Design the service lid on the shoulder of a small robot arm. Technicians open it to reach a drive board's plugs.

The shoulder has a flat seat in a round-ended recess, 52 mm long and 44 mm wide. Datum is the recess's centre, on the seat. A Ø34 opening lies in the middle, and four M2 threads lie at ±19 mm along and ±9 mm across. The lid must carry on the shoulder's curved outer surface, supplied as surface data: it stands 6 mm above the seat at the centre and falls to just under 3 mm at the long sides. Nothing may stand out of that surface.

Cables lie close under the opening, so leave them all the room you can. Expect knocks by hand, no other load, indoor use, and paint to match the arm. 50 a year.

The outside is a free-form surface and only 50 are needed, so I print the lid in resin and paint it. It is printed with the outside up, which keeps support marks off the visible face.

Its outline is the recess less 0.3 mm all round: 51.4 × 43.4 mm. That leaves room for paint and for the print's scatter. The top is cut from the shoulder's own surface, so the two run on without a step.

Over the opening the lid is hollowed to a 2 mm wall. The hollow is Ø32, 1 mm inside the opening's edge all round, and gives the cables nearly 4 mm more height at the centre.

Four Ø2.4 holes take M2 screws. Each head sits on a 2 mm floor in a Ø4.2 pocket. The lid is about 5 mm thick there, so the 2 mm high heads stay below the surface.

CAD program (CadQuery, mm):

```python
"""Shoulder lid. A piece of the link's skin, hollow over the opening.

Drawn in the shoulder's own frame: the recess's centre on the seat is at (-34, 0, -3), its length runs along Z, and the outside faces -X."""

import math
import cadquery as cq

CLEAR = {2: 2.4, 2.5: 2.9, 3: 3.4, 4: 4.5, 5: 5.5, 6: 6.6}
SHOULDER_FOOT, SHOULDER_FACE = -73, 21.5
SHOULDER_ROWS = [
    (39.5, SHOULDER_FOOT, -39.5, SHOULDER_FOOT, 39.5, 2, 2, 0.5),
    (39.5, -64, -39.5, -62, 39.5, 2, 2, 0.5),
    (32, -53, -40, -40, 40, 2, 2.1, 0.5),
    (22, -47, -40, 0, 40, 2, 2.5, 0.5),
    (19, -43, -40, 39, 40, 2, 2.4, 0.5),
    (19.5, -40.5, -4, 39.5, 40, 2, 2.1, 0.5),
    (20.5, -39.5, 12, 39.5, 39.5, 2, 2, 0.5),
    (SHOULDER_FACE, -39.5, SHOULDER_FACE, 39.5, 39.5, 2, 2, 0.5)]
COVER_WALL = 2
LID_GAP = 0.3
LID_FLOOR = 2
LID_SEAT = cq.Plane(origin=(-34, 0, -3), xDir=(0, 0, 1), normal=(-1, 0, 0))
LID_SIZE = (52, 44)
LID_OPENING = 34
LID_SCREWS = [(x, y) for x in (-19, 19) for y in (-9, 9)]


def polar(pcd, count, start=0):
    """Spots evenly spaced on a circle."""
    return [at_angle(pcd / 2, start + k * 360 / count) for k in range(count)]


def at_angle(radius, angle):
    return radius * math.cos(math.radians(angle)), radius * math.sin(math.radians(angle))


def guided(rows, steps):
    """Rows at even steps along the cubic B-spline that the given rows guide; the first and last are kept."""
    spans = len(rows) - 3
    knots = [0] * 3 + list(range(spans + 1)) + [spans] * 3
    out = []
    for i in range(spans * steps + 1):
        t = i / steps
        k = min(int(t), spans - 1)
        near = list(rows[k:k + 4])
        for depth in (1, 2, 3):
            for j in range(3, depth - 1, -1):
                share = (t - knots[k + j]) / (knots[k + j + 4 - depth] - knots[k + j])
                near[j] = [a + (b - a) * share for a, b in zip(near[j - 1], near[j])]
        out.append(near[3])
    return out


def section(row, count=24):
    """Points round one section of a link."""
    x1, z1, x2, z2, width, n1, n2, share = row
    first, second, across = cq.Vector(x1, 0, z1), cq.Vector(x2, 0, z2), cq.Vector(0, width, 0)
    middle = first + (second - first) * share
    points = []
    for c, s in polar(2, count):
        toward, n = (first, n1) if c > 0 else (second, n2)
        reach = (abs(c) ** n + abs(s) ** n) ** (1 / n)
        points.append(middle + ((toward - middle) * abs(c) + across * s) * (1 / reach))
    return points


def skin(rows, wall=0):
    """A link's outer body, or with a wall the room inside it."""
    grid, wires = [section(row) for row in guided(rows, 4)], []
    count, half = len(grid[0]), len(grid[0]) // 2
    hand = math.copysign(1, (grid[0][half + 1] - grid[0][half - 1]).cross(grid[1][half] - grid[0][half]).dot(grid[0][half] - grid[0][0]))
    for i, points in enumerate(grid):
        moved = []
        for j, point in enumerate(points):
            if 0 < i < len(grid) - 1:
                along = grid[i + 1][j] - grid[i - 1][j]
            else:
                along = (points[half] - points[0]).cross(points[half // 2] - points[0]) * -hand
            out = (points[(j + 1) % count] - points[j - 1]).cross(along).normalized()
            moved.append(point - out * (wall * hand))
        ways = [((moved[j + 1] - moved[j - 1]) * 8 - (moved[j + 2] - moved[j - 2])) * (1 / 12) for j in (0, half)]
        wires.append(cq.Wire.assembleEdges([
            cq.Edge.makeSpline(moved[:half + 1], tangents=ways, parameters=list(range(half + 1)), scale=False),
            cq.Edge.makeSpline([*moved[half:], moved[0]], tangents=[way * 0.5 for way in ways[::-1]],
                               parameters=list(range(0, count + 1, 2)), scale=False)]))
    return cq.Workplane(obj=cq.Solid.makeLoft(wires))


seat = cq.Workplane(LID_SEAT)
length, width = (v - 2 * LID_GAP for v in LID_SIZE)

hollow = skin(SHOULDER_ROWS, COVER_WALL).intersect(
    seat.workplane(offset=-1).circle(LID_OPENING / 2 - 1).extrude(21))

result = (
    skin(SHOULDER_ROWS)
    .intersect(seat.slot2D(length, width).extrude(20))
    .cut(hollow)
    .cut(seat.pushPoints(LID_SCREWS).circle(CLEAR[2] / 2).extrude(LID_FLOOR))
    .cut(seat.workplane(offset=LID_FLOOR).pushPoints(LID_SCREWS).circle(4.2 / 2).extrude(20 - LID_FLOOR))
)
```
